Five thin cables enter a small electronics pod, and this part holds them down ahead of their plug.

- Datum: the pod's floor, z 0, midway between the cables.
- The cables are 0.6 mm thick, lie side by side at 4.8 mm pitch and cross under the part at right angles.
- A foam pad, 24 x 4.2 x 1.5 mm, goes between part and cables. It needs a gap of 1 mm over the floor and pushes back with about 5 N.
- Two bosses, 4.2 mm across, stand 30.8 mm apart, with tops at z 3.9. They take 2 mm screws with heads 1.65 high.
- A circuit board lies above, at z 8.
- The cables must be pressed evenly, the outer ones as firmly as the middle one.
- 200 a year.

Even pressure asks for a stiff bar, since it can be held only at its ends, 30.8 mm apart. A flat strip 1.4 mm thick in nylon would bow by about 1.2 mm under a steady 5 N. The pad is squeezed by only 0.5 mm and eases as the strip gives way, so the bow would stop at about 0.4 mm, but the middle cable would still be pressed less than the outer ones. So between the bosses I deepen it to a beam, 4.2 wide and 4.3 deep in all, and the bow drops to about 0.04 mm.

The beam reaches down to 1 mm above the floor, the gap that the pad needs. It is 26 mm long, which covers the pad and leaves 0.3 to each boss, so the bosses keep it roughly in place lengthwise until the screws are in. The screws then locate it, within 0.25.

Only the ears rest on the bosses. They are 1.4 mm thick with 2.5 mm holes, and the screw heads end at z 6.95, about 1 mm under the board. Sintered PA12 gives this shape without a tool and doesn't conduct beside the wiring.

The model, in CadQuery:

```python
"""Flex clamp. The pod's floor is at z = DECK here, 3.5 mm above the program's origin."""

import cadquery as cq

PLAY = 0.3
DECK = 3.5
SCREW_HOLE = 2.5
CLAMP_Y = 15.4
CLAMP_L = 4.2
CLAMP_BOSS_TOP = 7.4
CLAMP_SEAT = 8.8
CLAMP_GAP = 1

result = (
    cq.Workplane("XY", origin=(0, 0, DECK + CLAMP_GAP))
    .rect(CLAMP_L, 2 * (CLAMP_Y - CLAMP_L / 2 - PLAY))
    .extrude(CLAMP_SEAT - DECK - CLAMP_GAP)
    .union(
        cq.Workplane("XY", origin=(0, 0, CLAMP_BOSS_TOP))
        .slot2D(2 * CLAMP_Y + CLAMP_L, CLAMP_L, 90)
        .pushPoints([(0, -CLAMP_Y), (0, CLAMP_Y)])
        .circle(SCREW_HOLE / 2)
        .extrude(CLAMP_SEAT - CLAMP_BOSS_TOP)
    )
)
```
